A saw's mitre angle is held by a disc, 10 mm thick, clamped between two jaws by a hand lever. Design the upper jaw; 150 are needed a year.

Positions are from the clamp screw's axis, 165 mm in front of the mitre axis; heights are from the disc's top.

- Press on the disc, radius 140 mm, slotted from radius 108 to 128 mm.
- Bear on the lower jaw's heel, 82 mm wide, 23 to 38 mm forward and 5 mm below the disc's top.
- Pass the M16 screw. It reaches 53 mm below its hub, under which lies a 3 mm washer; the lower jaw's thread starts 10 mm down. The pull is 14 kN.
- Clear a 16 mm stop pin, 47 mm rearward, which turns 1.8 mm off centre. Its spanner flats begin at 22 mm.
- From 19 mm up, the turning carrier reaches up to 90 mm in front of the mitre axis on its way past.
- Withstand chips and cutting fluid.

This jaw is a short beam: the screw pulls in the middle, the heel and the disc push back at its ends. I mill it from S355 flat bar in two set-ups and powder-coat it, with the underside masked, and on top a 34 mm circle round the screw hole for the 30 mm washer: between jaw, disc, heel and washer a coat would creep and wear, and the clamp would slacken. Those faces stay bare steel, and rely on the rust inhibitor in the cutting fluid.

It is 21 mm thick. That keeps 19 mm of the screw in the lower jaw's thread and leaves the pin's flats free by 1 mm. The disc takes about 14 x 30.5 / 77.5 = 5.5 kN, 47 mm from the screw. Across the 17.5 mm screw hole this gives 5,500 x 47 / (64.5 x 21² / 6) = 55 N/mm².

A heel 5 mm deep and 15 mm long meets the lower one, so the jaw stays level on the disc.

The rear edge ends 100 mm from the mitre axis. There it grips inside the slot as well as outside, yet stays 10 mm from the carrier. The pin gets a 20 mm hole: it sweeps 8 + 1.8 = 9.8 mm from its centre.

The part in OpenSCAD (millimetres):

```openscad
// Upper lock jaw.

$fn = 96;

DISC_Z = 531;
DISC_T = 10;
STOP_R = 118;
STOP_PIN_D = 16;
STOP_ROOM = STOP_PIN_D + 4;
LOCK_Y = -165;
LOCK_W = 82;
LOCK_FRONT = -38;
LOCK_REAR = 65;
LOCK_TOP = 562;
LOCK_HEEL = -23;
STOP_PIN = [0, -STOP_R - LOCK_Y];
CLEAR_16 = 17.5;  // clearance hole
JAW_T = LOCK_TOP - DISC_Z - DISC_T;
eps = 0.01;

module block(x0, x1, y0, y1, z0, z1) {
    translate([x0, y0, z0])
        cube([x1 - x0, y1 - y0, z1 - z0]);
}

// Through holes along z.
module holes(d, places = [[0, 0]]) {
    for (p = places)
        translate([p[0], p[1], -DISC_T / 2 - eps])
            cylinder(d = d, h = JAW_T + DISC_T / 2 + 2 * eps);
}

module jaw() {
    difference() {
        union() {
            block(-LOCK_W / 2, LOCK_W / 2, LOCK_FRONT, LOCK_REAR, 0, JAW_T);
            block(-LOCK_W / 2, LOCK_W / 2, LOCK_FRONT, LOCK_HEEL, -DISC_T / 2, eps);
        }
        holes(CLEAR_16);
        holes(STOP_ROOM, [STOP_PIN]);
    }
}

jaw();
```
